A bar that carries a furnace's gas and water fittings stands straight out from the casing. This piece goes between the two, because the casing alone is too thin for the bar's pull.

- Casing: steel, 6.35 mm thick, upright, 1000 mm radius.
- Bar: 40 mm wide, 30 mm high and 455 mm long, welded by its end to the middle of this piece.
- Weight of bar, fittings and hoses: 80 N, acting 250 mm out. Allow also for someone pulling down with 200 N at the bar's end.
- Everything is welded, so leave room for a bead round the bar and round the piece itself.
- Dry, indoors, painted with the casing. 25 a year.

The moment is 80 × 0.25 + 200 × 0.455 = 111 N m. Straight on the casing, the 30 mm high bar would push and pull with 3.7 kN at its two edges. A pad 180 mm high brings that down to about 0.6 kN, since the moment acts up and down.

Sideways there is little to carry, so 60 mm is enough: 10 mm beside the bar for its weld. Staying narrow also lets the pad remain flat, because the casing curves away by only 0.45 mm at its edges, which the weld fills.

It is laser-cut from 9.5 mm mild steel. Bending beside the bar is 617 N × 75 mm over 908 mm³, or 51 MPa.

The part in CadQuery (millimetres):

```python
"""Manifold pad. Spreads the manifold's load over the shell."""

import cadquery as cq

T10 = 9.53
MANIFOLD_PAD = (60, 180)

result = cq.Workplane("XY").box(*MANIFOLD_PAD, T10, centered=(True, True, False))
```
